Each arm of a 2 kg folding quadcopter is a 16 mm tube that swings level about an upright pivot. This part catches and holds it at either end of its swing.

- The tube runs midway between two body plates, 21 mm apart. The part's middle is 35 mm from the pivot.
- Both plates have holes for M2.5 x 6 screws, 9.5 and 18.7 mm from the seated tube's centre, beyond its sweep. The screws reach 4.5 mm in.
- It stops the tube, holds it without rattle, and lets go to a firm pull by hand.
- Motor thrust lifts the tube here with 36 N.
- The arm's thicker root ends 6.5 mm from the part's middle.
- One part for left and right, top and bottom.
- Damp air; repeated folding; 8,000 a year.

Stop, spring and latch can be one moulding if the material will flex and keep its grip when damp, so I choose 30% glass-filled PA6. Eight thousand a year carries the mould.

The shape is a C with a tail. The back of the C is the stop. The mouth is 14.9 mm, so each jaw opens 0.55 mm as the tube snaps in, and there is 1.4 mm of room to each plate. The jaws thin from under 2 mm at the root to about 1.1 mm over the tube, which spreads the strain. The lips are moulded 0.2 mm closer than they sit, and the seat is relieved between them and the back, so the tube is always pressed home.

Jaws are 11.5 mm wide, which clears the root by 0.75 mm. The tail fills the 21 mm gap and has four holes for heat-set brass inserts, because screws would soon strip the nylon. It is hollowed to a 2 mm web for even walls. Jaw life needs testing.

The model, in build123d:

```python
"""Arm clip. C-clip for a 16 mm tube along Z; Y is up in the frame. Its back is the arm's stop, and its jaws spring into the room under the plates."""

import math
from build123d import *

GAP = 21  # clear height between the main plates
TUBE_D = 16
TIP_R = 0.6  # corners of the tail and of its coring
DRAFT = 0.6
RIB_DRAFT = 1.5
LEAD_IN = 0.3  # at the mouths of the insert holes
CLIP_SCREWS = (9.5, 18.7)
CLIP_TAIL, CLIP_TAIL_WIDTH = 22.5, 9
JAW_WIDTH, JAW_TIP, JAW_TIP_R = 11.5, 7.5, 2
JAW_OUTER_R, JAW_TAPER = 9.1, 1.3  # the outside's centre lies behind the tube's, so that a jaw thins toward its lip and strains evenly
JAW_TIP_WALL, JAW_ROOT = 0.9, 6.2
JAW_PRELOAD, JAW_ROOT_R = 0.15, 0.8  # the seat's radius is this much under the tube's, so that the lips press the tube against the back
JAW_RELIEF, JAW_RELIEF_D, JAW_RELIEF_ANGLE = 0.1, 14.6, 124  # the tube bears on the back and the two lips only
CLIP_MOUTH, CLIP_ENTRY = 14.9, 16  # between the lips and between the tips
CLIP_WEB, CLIP_BACK, CLIP_HOLLOW = 2, 3, 7.4  # hollow of the tail: floor, wall behind the tube, height
CLIP_CORE = (2.3, 5)  # coring between the inserts, under the plates
INSERT_KNURL_D = 3.9
INSERT_INTERFERENCE = 0.4
INSERT_HOLE_D, INSERT_HOLE_DEPTH = INSERT_KNURL_D - INSERT_INTERFERENCE, 5.3  # the catalogue's hole for M2.5 x 4


def both_sides(points):
    """The left-hand points, each followed by its twin on the right."""
    return [(x, side * y) for x, y in points for side in ((1, -1) if y else (1,))]


seat = TUBE_D / 2 - JAW_PRELOAD
lip = math.sqrt(seat**2 - (CLIP_MOUTH / 2) ** 2) - JAW_PRELOAD
flare = (CLIP_ENTRY - CLIP_MOUTH) / 2 / (JAW_TIP - lip)
throat, tip = CLIP_MOUTH / 2 - flare * lip, JAW_TIP + 0.2
entry = throat + flare * tip
with BuildPart() as clip:
    # Jaws, with the lead-in from their tips to their lips
    with BuildSketch():
        with BuildLine():
            back = CenterArc((-JAW_TAPER, 0), JAW_OUTER_R, 90, 180)
            Polyline(back @ 1, (tip, -entry - JAW_TIP_WALL), (tip, -entry), (0, -throat), (0, throat), (tip, entry), (tip, entry + JAW_TIP_WALL), back @ 0)
        make_face()
    extrude(amount=JAW_WIDTH / 2, taper=DRAFT)
    # Tail: a web, and a rim for the inserts that is open at the end
    with BuildSketch():
        with Locations((-JAW_ROOT, 0)):
            Rectangle(CLIP_TAIL - JAW_ROOT, GAP - 2 * TIP_R, align=(Align.MAX, Align.CENTER))
    extrude(amount=CLIP_WEB / 2, taper=DRAFT)
    with BuildSketch() as tail:
        with Locations((-JAW_ROOT, 0)):
            Rectangle(CLIP_TAIL - JAW_ROOT, GAP, align=(Align.MAX, Align.CENTER))
        with Locations((-TUBE_D / 2 - CLIP_BACK - CLIP_TAIL / 2, 0)):
            SlotOverall(CLIP_TAIL, CLIP_HOLLOW, mode=Mode.SUBTRACT)
        fillet(tail.vertices().filter_by(lambda corner: corner.X < -CLIP_SCREWS[1] or abs(corner.Y) > CLIP_HOLLOW), TIP_R)
    extrude(amount=CLIP_TAIL_WIDTH / 2, taper=DRAFT)
    # Blend at the root of each jaw
    roots = both_sides([(-JAW_ROOT, math.sqrt(JAW_OUTER_R**2 - (JAW_ROOT - JAW_TAPER) ** 2))])
    fillet([clip.edges().sort_by_distance((x, y, CLIP_TAIL_WIDTH / 4))[0] for x, y in roots], JAW_ROOT_R)
    mirror(about=Plane.XY)
    # Seat for the 16 mm tube, relieved between the back and each lip
    with Locations((-JAW_PRELOAD, 0, 0)):
        Hole(seat)
    with PolarLocations((TUBE_D - JAW_RELIEF_D) / 2 + JAW_RELIEF, 2, JAW_RELIEF_ANGLE, 360 - 2 * JAW_RELIEF_ANGLE, endpoint=True):
        Hole(JAW_RELIEF_D / 2)
    # Rounded tips
    with BuildSketch(Plane.XZ):
        with Locations((JAW_TIP, 0)):
            RectangleRounded(2 * CLIP_TAIL, JAW_WIDTH, JAW_TIP_R, align=(Align.MAX, Align.CENTER))
    extrude(amount=GAP, both=True, mode=Mode.INTERSECT)
    # Holes for M2.5 heat-set inserts, and the coring between them
    faces = [Rot(turn, 0, 0) * Pos(0, 0, GAP / 2) for turn in (90, -90)]
    with Locations(*[face * Pos(-across, 0, 0) for across in CLIP_SCREWS for face in faces]):
        CounterSinkHole(INSERT_HOLE_D / 2, INSERT_HOLE_D / 2 + LEAD_IN, INSERT_HOLE_DEPTH, 90)
    with BuildSketch(*[Plane(face) for face in faces]):
        with Locations((-sum(CLIP_SCREWS) / 2, 0)):
            RectangleRounded(*CLIP_CORE, TIP_R)
    extrude(amount=-INSERT_HOLE_DEPTH, taper=RIB_DRAFT, mode=Mode.SUBTRACT)

result = clip.part
```
